Design the front door of an indoor fused switch. Datum: the box's front edge, centreline and lower edge.

- The box is 218.4 mm wide and 476.4 high outside. Fingers and falling dirt must stay out without a gasket.
- Three 3 mm hinge pins stand 114 mm left of centre, 10.8 behind the front edge, at heights 73.2, 238.2 and 403.2. Each turns in a box-side knuckle 20 mm long and 6.3 across, whose 1.5 mm leaf lies on the box's side. Their top 4 mm, knurled to 3.2, stays fixed in the door.
- A latch 3 mm thick comes through the front 104.4 mm right of centre. It fills heights 176.7 to 199.2 and lifts 6.6 mm. From 2.2 mm in front of the box's front edge it hooks down to height 173.2, to hold the door shut.
- With the switch ON, 100 N at the free edge is held 98 mm right at height 341.7, by a catch joined to the inside just left of there.
- A lever bears on the inside, 98 mm right at height 467.7.
- Labels of 101 x 172 and 191 x 95 mm go on the front.
- At most 1.5 kg; 6,000 a year.

With no gasket allowed, overlap has to do the sealing. The door is therefore a shallow pan, 225 x 483 x 15 mm, whose rim laps the box by 13.8 mm on every side. The gap is 2.1 mm, so the 1.5 mm hinge leaves fit inside it with 0.6 mm left.

It is 1.2 mm DC01, turret-punched, folded on the brake and painted after the catch is welded on. The weight is about 0.127 m² x 1.2 x 7.85 = 1.2 kg; 2.0 mm sheet would give 2.0 kg.

The hinge knuckles are curled from the left rim itself, a pair 4.5 mm long for each pin, with a 3 mm bore; the upper one grips the pin's knurl. Between them the rim is notched 21 mm long, which leaves 0.5 mm at each end of the box's knuckle.

The catch carries 100 x 226.5 / 212 = 107 N, measured from the hinge line.

The latch slot is 6 x 30 mm, tall enough for the latch when lifted. The side rims run the full height and cover the corners.

The part in build123d (millimetres):

```python
"""Door. Drawn in place about its lower edge, with its face at y = 0 and y running back: the box's front edge is y = 1.2 and its lower edge z = 3.3.
The hinge pins' knurls bite into its curled knuckles."""

from build123d import *

HEIGHT = 483
WIDTH = 225
T, R = 1.2, 1.2  # enclosure sheet and its inner bend radius
DOOR_FLANGE = 15
HINGE_PIN = 3
HINGE_L = 30
KNUCKLE_L = 20
HINGE_PITCH = 165
HINGE_X, HINGE_Y = -(WIDTH + HINGE_PIN) / 2, 12
HINGE_Z = [HEIGHT / 2 + i * HINGE_PITCH for i in (-1, 0, 1)]
LATCH_SLOT, LATCH_SLOT_AT = (6, 30), (104.5, 194.5)


def bent(points, t, r):
    """Section of a strip whose middle runs through the points, bent to the inner radius r."""
    with BuildSketch() as section:
        with BuildLine():
            FilletPolyline(*points, radius=r + t / 2)
        trace(line_width=t)
    return section.sketch


def both_sides(points):
    return [(-x, y) for x, y in reversed(points)] + list(points)


x, z, edge = WIDTH / 2 - T / 2, HEIGHT / 2 - T / 2, R + T
with BuildPart() as door:
    extrude(Plane.XY.offset(edge) * bent(both_sides([(x, T / 2), (x, DOOR_FLANGE)]), T, R), HEIGHT - 2 * edge, dir=(0, 0, 1))
    across = Plane((0, 0, HEIGHT / 2), x_dir=(0, 0, 1), z_dir=(-1, 0, 0))
    extrude(across * bent(both_sides([(z, T / 2), (z, DOOR_FLANGE)]), T, R), WIDTH / 2 - edge, both=True)
    with Locations([(s * x, (edge + DOOR_FLANGE) / 2, HEIGHT / 2) for s in (-1, 1)]):  # the side flanges close the corners
        Box(T, DOOR_FLANGE - edge, HEIGHT)
    with BuildSketch(Plane.YZ), Locations([(DOOR_FLANGE, h) for h in HINGE_Z]):
        Rectangle(2 * (DOOR_FLANGE - HINGE_Y), HINGE_L)
        Rectangle(2 * (DOOR_FLANGE - HINGE_Y + 4), KNUCKLE_L + 1)
        with GridLocations(0, HINGE_L + 2, 1, 2):  # reliefs
            Rectangle(2 * (DOOR_FLANGE - HINGE_Y + 1), 2)
    extrude(amount=-WIDTH, mode=Mode.SUBTRACT)
    knuckle = (HINGE_L - KNUCKLE_L - 1) / 2
    for h in [h + s * (HINGE_L - knuckle) / 2 for h in HINGE_Z for s in (-1, 1)]:
        with BuildSketch(Plane.XZ.offset(-HINGE_Y)), Locations((-x, h)):
            Rectangle(T, knuckle)
        revolve(axis=Axis((HINGE_X, HINGE_Y, 0), (0, 0, 1)), revolution_arc=285)
    with BuildSketch(Plane.XZ), Locations(LATCH_SLOT_AT):
        Rectangle(*LATCH_SLOT)
    extrude(amount=-T, mode=Mode.SUBTRACT)

result = door.part
```
